This blade works against a second one in hand-held snips for green stems. It must also catch the lock and end the opening stroke.

- **Datum:** pivot centre, tool shut; x toward the handles, y toward the lock, blades meeting at z = 0. This blade lies on the -z side.
- **Bolt:** turns with this blade; 7.92 mm round with flats 6.0 mm apart, parallel to x. A 12.5 mm disc spring presses on the outer face.
- **Mating edge:** (-74.5, 1.5) to (-10.5, 7.4).
- **Handle slot:** along a line 15° below x, from about 13 to 37.1 mm out, spanning -8.5 to -1.4 mm across at its end. M4 screws from +z at 19.7 and 33 mm along, -5 mm across.
- **Lock pin:** 3 mm, on a line 15° above x, 9.8 mm across it; free at 16 mm along, locked at 9. It may enter only when the tool is shut, then holds against 1.33 N m.
- **Opening stop, at 33°:** a flat on the other half, 11.4 mm from the pivot, parallel to a line 18° below x.
- **Load:** 17 N m from the hand. Sap and rain.
- **Yearly need:** 50,000.

One horn on the heel does all three lock and stop jobs. Its underside is a flat 11.4 mm from the pivot, parallel to the pin's travel when shut. The pin slides under it with 0.1 mm to spare, and the spring's 1,330 N mm / 9 mm = 148 N cannot push it back out. Opened by 33°, the same flat lands on the stop. The horn's back is an arc of 16.7 mm about the pivot, which bars the free pin until the blades are nearly shut and cannot wedge it.

The blade is hardened 420 stainless, blanked from strip so that the horn costs no extra operation, and ground to 2.8 mm. The bore has flats 6.1 mm apart, so the bolt follows the blade and strokes do not loosen its nut.

The edge is 65 mm long with a 22.5° outside bevel. The inner face bows 0.2 mm across the other blade to keep the edges in touch, and a 0.3 mm relief takes sap. The tang has 0.1 mm of play in its slot and two M4 holes.

The model, in CadQuery:

```python
"""Rear blade."""

from math import cos, radians, sin, tan
import cadquery as cq

RAKE = 15  # of both tangs and of the lock's track, away from the tool's axis


def raked(corners, angle=RAKE):
    """Corners given along and across a raked line, in the tool's coordinates."""
    c, s = cos(radians(angle)), sin(radians(angle))
    return [(u * c - v * s, u * s + v * c, *rest) for u, v, *rest in corners]


PIN_D = 3
PIN_V = 9.8
SLOT_LOW = PIN_V - PIN_D / 2 - 0.05
BORE = 8
KEY_FLATS = 6.1
BLADE_T, RELIEF_DEPTH = 2.8, 0.3
SET = 0.2  # each blade bows so far across the other, in one arc from heel to tip, so that the edges press only where they cross
HEEL, BEVEL, SPINE_BREAK = -10.5, 22.5, 1.2
REAR_EDGE = [(-75.5, -1.3), (HEEL, -5.8)]
SET_LENGTH = HEEL - REAR_EDGE[0][0]
LOCK_PLAY = 0.15  # between pin and horn with the blades shut and the pin on the bottom of its slot, 0.05 below PIN_V
HORN_R, HORN_LOW, HORN_TIP = 16.7, SLOT_LOW + PIN_D + LOCK_PLAY, 0.7
HORN = [(7, 4, 8), (7, HORN_LOW, 1.6), (12.5, HORN_LOW, HORN_TIP), (8.9, 14.4, HORN_R), (5.4, 15.9, HORN_TIP), (5.4, 13.8, 0.8)]
REAR_TANG = [(37, -8.4, 2.5), (37, -1.5, 2.5)]
REAR_ROOT = [(10.7, -11.6, 0.5), *REAR_TANG, (14, -1.1, 0.5)]
REAR_SPINE = [(-2.4, 12.8, 10), (-6, 9.8, 10), (-35, 6.7, 400), (-75.5, 1.5, 1.5)]
REAR_BLADE = [(*REAR_EDGE[0], 0.5), (*REAR_EDGE[1], 0.3), (-10.2, -5, 0.3), (-8.5, -5, 3), (-3, -10.5, 15), (6.4, -15.5, 0.5),
              *raked(REAR_ROOT, -RAKE), (14.3, -3, 0.5), (10.6, 1.2, 15), *raked(HORN), *REAR_SPINE]
REAR_RELIEF = [(-57.5, -0.1, 0.8), (-11.3, -3.3, 1.6), (-11.3, 5.9, 1.6), (-33, 3.8, 150)]
SCREW_D = 4
SCREW_SPACING = 13.3
LOWER_SCREWS = raked([(19.7 + n * SCREW_SPACING, -5) for n in range(2)], -RAKE)


def rounding(before, corner, after):
    """Start, middle and end of the arc that rounds a corner (x, y, radius)."""
    p, r = cq.Vector(*corner[:2]), corner[2]
    u = (cq.Vector(*before[:2]) - p).normalized()
    v = (cq.Vector(*after[:2]) - p).normalized()
    half = u.getAngle(v) / 2
    reach = r / tan(half)
    return p + u * reach, p + (u + v).normalized() * (r / sin(half) - r), p + v * reach


def outline(corners):
    """A closed profile with each corner rounded to its own radius."""
    arcs = [rounding(corners[i - 1], c, corners[(i + 1) % len(corners)]) for i, c in enumerate(corners)]
    start, middle, end = arcs[0]
    sketch = cq.Workplane("XY").moveTo(start.x, start.y).threePointArc(middle, end)
    for start, middle, end in arcs[1:]:
        sketch = sketch.lineTo(start.x, start.y).threePointArc(middle, end)
    return sketch.close()


def bevel(edge, start, angle):
    """What a wheel takes off the blade's outer face, left of a path: from the depth start, deepening at angle."""
    path = cq.Workplane("XY").moveTo(*edge[0][:2])
    for before, corner, after in zip(edge, edge[1:], edge[2:]):
        a, middle, b = rounding(before, corner, after)
        path = path.lineTo(a.x, a.y).threePointArc(middle, b)
    path = path.lineTo(*edge[-1][:2]).wire()

    heading = (cq.Vector(*edge[1][:2]) - cq.Vector(*edge[0][:2])).normalized()
    slope, rise = tan(radians(angle)), BLADE_T + 0.2
    plane = cq.Plane(origin=(*edge[0][:2], 0), xDir=(-heading.y, heading.x, 0), normal=heading)
    return (
        cq.Workplane(plane)
        .polyline([(-0.6, -(start - 0.6 * slope)), ((rise - start) / slope, -rise), (-0.6, -rise)])
        .close()
        .sweep(path, transition="transformed")
    )


def run_out(a, b, by):
    """The point so far past b, coming from a."""
    a, b = cq.Vector(*a), cq.Vector(*b)
    return (b + (b - a).normalized() * by).toTuple()[:2]


def on_set(edge, way):
    """A cutting edge's line, moved in by what the set adds to its bevel, so that the edge stays sharp."""
    return [(x, y + way * (HEEL - x) * SET / SET_LENGTH / tan(radians(BEVEL))) for x, y in edge]


BREAK = (BLADE_T - SPINE_BREAK, 45)
REAR_BEVELS = [(on_set([run_out(*REAR_EDGE[::-1], 3), REAR_EDGE[1]], 1), 0, BEVEL), ([(-1.5, 15.5), *REAR_SPINE[1:]], *BREAK)]


def bow(x):
    """How far a blade's inner face stands across the hubs' plane."""
    return SET * ((HEEL - x) / SET_LENGTH) ** 2


# All that lies toward the other blade from the inner face, which follows the set
face_side = (
    cq.Workplane("XZ")
    .moveTo(HEEL, 0)
    .threePointArc((HEEL - 40, bow(HEEL - 40)), (HEEL - 80, bow(HEEL - 80)))
    .lineTo(HEEL - 80, 20)
    .lineTo(60, 20)
    .lineTo(60, 0)
    .close()
    .extrude(40, both=True)
)

screw_holes = cq.Workplane("XY").pushPoints(LOWER_SCREWS).circle(SCREW_D / 2).extrude(BLADE_T, both=True)
keyed_bore = (
    cq.Workplane("XY")
    .circle(BORE / 2)
    .extrude(BLADE_T, both=True)
    .intersect(cq.Workplane("XY").box(2 * BORE, KEY_FLATS, 2 * BLADE_T))
)

part = (
    outline(REAR_BLADE)
    .extrude(BLADE_T, both=True)
    .cut(screw_holes)
    .cut(keyed_bore)
    .cut(face_side)
    .cut(outline(REAR_RELIEF).extrude(RELIEF_DEPTH, both=True))
)
for edge, start, angle in REAR_BEVELS:
    part = part.cut(bevel(edge, start, angle))

result = part
```
